- Moving half of a telescope's screw focuser: the observer turns it until the image is sharp.
- Runs in a fixed holder with an M39 × 3 inside thread, 37 mm long and 48 mm outside. Datum: the holder's outer end face.
- Carries a standard 1.25 in eyepiece: barrel 31.7 mm across and 25 mm long, below a 38 mm shoulder. The eyepiece must be held at any angle and come out without tools.
- In nominal focus the shoulder stands 39 mm above the datum. It must travel 25 mm each way from there, and stop at the inner end.
- The thread is greased and both halves are anodised, so it needs some play.
- Eyepieces up to 350 g. Cold, damp nights, gloved fingers.
- 50 a year.

Thread and barrel leave little between them: M39 × 3 outside, 31.85 mm bore inside, so the wall under the thread is about 1.6 mm. Aluminium 6061-T6 takes that as a turned part, with bore and seat cut in one chucking and the surface anodised. The thread is cut 0.2 mm under size, for the coating and the grease.

The collar is 44 mm across and 14 mm high, as a grip. It lands on the holder 25 mm in from focus, which is the stop. Below it the tube is 65 mm long. At 25 mm out, some 13 mm of thread is still engaged.

A relief 35 mm across and 6 mm long lets the threading tool run out below the collar. The lower end has a 2 mm chamfer to start the thread, and the bore a 1 mm lead-in for the barrel. An M3 hole halfway up the collar takes a thumb screw.

The model, in OpenSCAD:

```openscad
// Drawtube. The collar stands on z = 0.

$fn = 96;

DRAW_D = 39;
DRAW_L = 65;
RELIEF_D = 35;
RELIEF_L = 6;
COLLAR_D = 44;  // knurled grip
COLLAR_L = 14;
BARREL_BORE = 31.85;  // for the 1.25 in eyepiece barrel
BARREL_LEAD = 1;
EDGE = 0.5;  // chamfer on turned ends

eps = 0.01;

module thumb_tap() {
    translate([-COLLAR_D / 2 - eps, 0, COLLAR_L / 2])
        rotate([0, 90, 0])
            cylinder(d = 3, h = COLLAR_D / 4 + eps);  // M3
}

module tube() {
    draw_chamfer = (DRAW_D - RELIEF_D) / 2;

    rotate_extrude()
        polygon([
            [BARREL_BORE / 2, -DRAW_L],
            // M39 x 3
            [DRAW_D / 2 - draw_chamfer, -DRAW_L],
            [DRAW_D / 2, -DRAW_L + draw_chamfer],
            [DRAW_D / 2, -RELIEF_L],
            // relief
            [RELIEF_D / 2, -RELIEF_L],
            [RELIEF_D / 2, 0],
            // collar
            [COLLAR_D / 2, 0],
            [COLLAR_D / 2, COLLAR_L - EDGE],
            [COLLAR_D / 2 - EDGE, COLLAR_L],
            // lead-in to the bore
            [BARREL_BORE / 2 + BARREL_LEAD, COLLAR_L],
            [BARREL_BORE / 2, COLLAR_L - BARREL_LEAD]
        ]);
}

difference() {
    tube();
    thumb_tap();
}
```
